- Fixed pedestal of a hand-posed 1:10 desk model of a robot arm. Everything above turns on it about a vertical axis, ±170°.
- Datum: that axis; z = 0 at the underside of the feet.
- Turntable above: face at z = 24.5, on a 0.5 mm washer (27 × 16.2 mm). Its 15.94 mm journal is 10.2 mm long. Its stop lug spans radii 14.5 to 19.7 mm and 12°, reaches down to z = 22.5, and points rearward at mid-travel. The turntable's rim is 47.4 mm across.
- Under the bearing, a 21 mm washer presses upward with 90 N. Its spring stack is 13.1 mm tall and must stay above z = 0.
- Plinth top at z = −1, with holes for M3 screws at x, y = ±18.
- Connector box against x = −36.8, with 2.4 mm pegs at y = ±12, z = 14.
- Plastic buffer, for looks: 6 × 6.4 mm, glued on at z = 19.4, with a 2.4 mm peg 2.2 mm long at x = −34.1, y = 0.
- Worst load: 15 N m against the stop.
- Looks: a ribbed round pedestal on four bolted feet, 73 × 71 mm.
- Indoors; 3,000 a year.

A ribbed pedestal with this much surface detail, 3,000 times a year, is a die casting. I choose zinc, since weight this low steadies the model.

The 16 mm bore is reamed for 10 mm down to z = 14. That leaves the 13.1 mm spring stack 0.9 mm above the underside. A boss with a 2.6 mm wall surrounds the bore, and its lower face carries the 21 mm washer.

The stop is an arc groove 2 mm deep, between radii 14.2 and 20. With ±170° of travel and a 12° lug it runs through 352°, so only an 8° web remains at the front. The 15 N m puts about 870 N on that web. At 2.4 × 5.8 mm it shears with 63 MPa, which zinc bears. The groove has 4.5° of draft.

Outer walls are about 2.5 mm. Behind the hollow in each foot they thin to 1.0 mm, which zinc still fills. Four bosses, tapped M3 for 8 mm, reach down to the plinth, as do the soles under the feet.

CAD program (CadQuery, mm):

```python
"""Base."""

import math
import cadquery as cq

RANGES = ((-170, 170), (-76, 96), (-180, 74), None, (-121.5, 121.5), None)
DRAFT = 1.2
CORNER = 0.4
CAST_WALL = 2.5
LEAD_IN = 0.3  # chamfer of the bore
PEG_D, PEG_LENGTH = 2.4, 2.2
PEG_HOLE = PEG_D + 0.2
PITCH = {2: 0.4, 3: 0.5, 5: 0.8, 14: 1}
M3 = 3
PIVOT_1_D, PIVOT_1_LENGTH = 16, 10
PLINTH_TOP = -1
BASE_SCREWS = [(x, y) for x in (-18, 18) for y in (-18, 18)]
BASE_THREAD = 8
BASE_BOSS = 7.8
BASE_TOP, BASE_DECK = 24, 20
BASE_SKIN = [(0, 0), (34.6, 0), (34.1, 11.5, 0.8), (31, 12, 1), (25, 17.1), (22.2, 17.8, 1.2), (21.9, BASE_TOP, 0.4), (0, BASE_TOP)]
BASE_ROOM = [(0, 0), (32.1, 0), (31.7, 9.2, 1), (29.4, 9.6), (19.7, 16.6, 1), (19.5, BASE_DECK, 1), (10.9, BASE_DECK, 1),
             (10.6, BASE_TOP - PIVOT_1_LENGTH), (0, BASE_TOP - PIVOT_1_LENGTH)]
BASE_RIBS, BASE_RIB, BASE_RIB_Z, RIB_DIMPLE = 24, (21.5, 29.8, -2.1, 2.1, 0), (11.5, 17.9), (25, 1, 0.6)
FOOT = [(12, 27.5), (20.2, 35.5, 1), (34.6, 35.5, 1.5), (36.5, 33.6, 1.5), (36.5, 20.8, 1), (27.5, 12)]
FOOT_T, FOOT_BACK, FOOT_POCKET, GUSSET_TOP = 4.6, 33, 8.6, 11.4
GUSSET_SLOPE = [(FOOT_BACK, GUSSET_TOP + 0.5), (41, FOOT_T), (55, FOOT_T), (55, GUSSET_TOP + 0.5)]
FOOT_BOLTS, FOOT_BOLT, FOOT_HOLES = [(24, 31), (31.3, 23.3)], (3.4, 1), [(34, 32.3), (29.8, 32.3)]
SOLE, SOLE_D = (25, 30.5), 7
BASE_NECK, NECK_TOP = (-36.8, -26, -19.5, 19.5, 1), 17.4
NECK_ROOMS = [(-33.4, -27.8, -17.4, 17.4, 1.5), (-31, -20, -5, 5, 1.5)]
STOP_BLOCK, STOP_BLOCK_TOP = (-31, -24.4, -3.6, 3.6, 1), 26
PIN_SEAT, PIN_SEAT_TOP, STOP_PIN = (-36.6, -30, -3.3, 3.3, 0), 19.4, (-34.1, 0)
GROOVE_1, GROOVE_DEPTH, LUG_1, STOP_DRAFT_1 = (14.2, 20), 2, 12, 4.5  # radii and depth of the arc groove, degrees of the lug, draft of both
BOX_REAR = -57.5
BOX_FRONT = -36.8
BOX_PEGS = [(-12, 14), (12, 14)]
PLUG_HOLE = 1.3


def outline(corners):
    """A polygon of (u, v) or (u, v, corner radius)."""
    points = [c[:2] for c in corners]
    sketch = cq.Sketch().polygon(points + points[:1])
    for u, v, radius in (c for c in corners if len(c) > 2 and c[2] > 0):
        sketch = sketch.reset().vertices(cq.selectors.NearestToPointSelector((u, v, 0))).fillet(radius)
    return sketch.reset()


def panel(u0, u1, v0, v1, radius=0):
    return outline([(u0, v0, radius), (u1, v0, radius), (u1, v1, radius), (u0, v1, radius)])


def discs(d, *spots):
    return cq.Sketch().push(spots).circle(d / 2).reset()


def prism(start, end, sketch, taper=DRAFT, edge=0):
    """A sketch extruded along z. It narrows toward its end by the taper; edge rounds the top."""
    body = cq.Workplane("XY", origin=(0, 0, start)).placeSketch(sketch).extrude(end - start, taper=taper)
    return body.faces(">Z").edges().fillet(edge) if edge else body


def turned(profile):
    """A profile of (radius, height) turned about z."""
    plane = cq.Plane(origin=(0, 0, 0), xDir=(-1, 0, 0), normal=(0, 1, 0))
    return cq.Workplane(plane).placeSketch(outline(profile)).revolve(360, (0, 0, 0), (0, 1, 0))


def spun(body, angle):
    return body.rotate((0, 0, 0), (0, 0, 1), angle)


# foot
gusset_cut = cq.Workplane("XZ").polyline(GUSSET_SLOPE).close().extrude(20, both=True)
foot_pocket = prism(GUSSET_TOP, FOOT_T, panel(FOOT_BACK - 0.5, 60, -FOOT_POCKET - 0.5, FOOT_POCKET + 0.5, 2.5), 4)
bolts = (
    cq.Workplane("XY", origin=(0, 0, FOOT_T))
    .pushPoints(FOOT_BOLTS)
    .polygon(6, FOOT_BOLT[0])
    .extrude(FOOT_BOLT[1], taper=3)
)
foot = (
    prism(0, GUSSET_TOP, outline(FOOT), 2)
    .cut(spun(gusset_cut, 45))
    .cut(spun(foot_pocket, 45))
    .union(bolts)
    .cut(prism(FOOT_T, FOOT_T - 1.5, discs(PLUG_HOLE, *FOOT_HOLES), 3))
    .union(prism(0, PLINTH_TOP, discs(SOLE_D, SOLE), 5))
    .mirror("XZ", union=True)
    .mirror("YZ", union=True)
)

# rib
rib = prism(*BASE_RIB_Z, panel(*BASE_RIB), 5, 0.4).cut(
    prism(BASE_RIB_Z[1], BASE_RIB_Z[1] - RIB_DIMPLE[2], discs(RIB_DIMPLE[1], (RIB_DIMPLE[0], 0)), 8)
)

# room
room = turned(BASE_ROOM)
for shape in NECK_ROOMS:
    room = room.union(prism(0, NECK_TOP - CAST_WALL, panel(*shape), 1.5, 0.6))
room = room.cut(prism(BASE_DECK, PLINTH_TOP, discs(BASE_BOSS + 0.5, *BASE_SCREWS)))

# part
part = turned(BASE_SKIN)
recess = prism(NECK_TOP, FOOT_T, panel(FOOT_BACK - 0.6, 60, -FOOT_POCKET, FOOT_POCKET), 0)
for i in range(4):
    part = part.cut(spun(recess, 45 + 90 * i))
part = part.union(foot)
for i in range(BASE_RIBS):
    part = part.union(spun(rib, 360 / BASE_RIBS * i))
part = (
    part.union(prism(0, NECK_TOP, panel(BASE_NECK[0] - 1, *BASE_NECK[1:]), edge=0.5))
    .union(prism(NECK_TOP - 4, STOP_BLOCK_TOP, panel(*STOP_BLOCK), 2, 0.5))
    .union(prism(NECK_TOP - 1, PIN_SEAT_TOP, panel(*PIN_SEAT)))
    .cut(prism(0, BASE_TOP, panel(BOX_REAR, BOX_FRONT, -20, 20), 0))
    .cut(room)
    .union(prism(0, PLINTH_TOP, discs(BASE_BOSS - 0.4, *BASE_SCREWS), 3))
    .cut(prism(PIN_SEAT_TOP, PIN_SEAT_TOP - PEG_LENGTH - 0.4, discs(PEG_HOLE + 0.05, STOP_PIN)))
)
peg_holes = (
    cq.Workplane("YZ", origin=(BOX_FRONT, 0, 0))
    .pushPoints(BOX_PEGS)
    .circle((PEG_HOLE + 0.05) / 2)
    .extrude(PEG_LENGTH + 0.4, taper=DRAFT)
)
part = part.cut(peg_holes)

# arc groove, interrupted by the lug
low, high = RANGES[0]
inner, outer = GROOVE_1
lean = GROOVE_DEPTH * math.tan(math.radians(STOP_DRAFT_1))
slope = math.tan(math.radians((360 - (high - low) - LUG_1) / 2))
lug = (
    cq.Workplane("XY", origin=(0, 0, BASE_TOP))
    .polyline([(10, -10 * slope), (25, -25 * slope), (25, 25 * slope), (10, 10 * slope)])
    .close()
    .extrude(-GROOVE_DEPTH, taper=-STOP_DRAFT_1)
)
groove = (
    cq.Workplane("XZ")
    .polyline([
        (inner + lean, BASE_TOP - GROOVE_DEPTH),
        (outer - lean, BASE_TOP - GROOVE_DEPTH),
        (outer, BASE_TOP),
        (inner, BASE_TOP),
    ])
    .close()
    .revolve(360, (0, 0, 0), (0, 1, 0))
    .cut(lug)
    .faces("<Z")
    .edges()
    .fillet(CORNER)
)
part = part.cut(groove)

# reamed bore with its lead-in
bore_r, bore_end = PIVOT_1_D / 2, BASE_TOP - PIVOT_1_LENGTH
part = part.cut(turned([
    (0, bore_end),
    (bore_r, bore_end),
    (bore_r, BASE_TOP - LEAD_IN),
    (bore_r + LEAD_IN, BASE_TOP),
    (0, BASE_TOP),
]))

# blind tapped holes, with the tap drill's run-on and point
pitch = PITCH[M3]
core, floor = (M3 - pitch) / 2, BASE_THREAD + 2 * pitch
tapped = turned([
    (0, 0),
    (M3 / 2, 0),
    (M3 / 2, BASE_THREAD),
    (core, BASE_THREAD),
    (core, floor),
    (0, floor + 0.6 * core),
])
for x, y in BASE_SCREWS:
    part = part.cut(tapped.translate((x, y, PLINTH_TOP)))

result = part
```
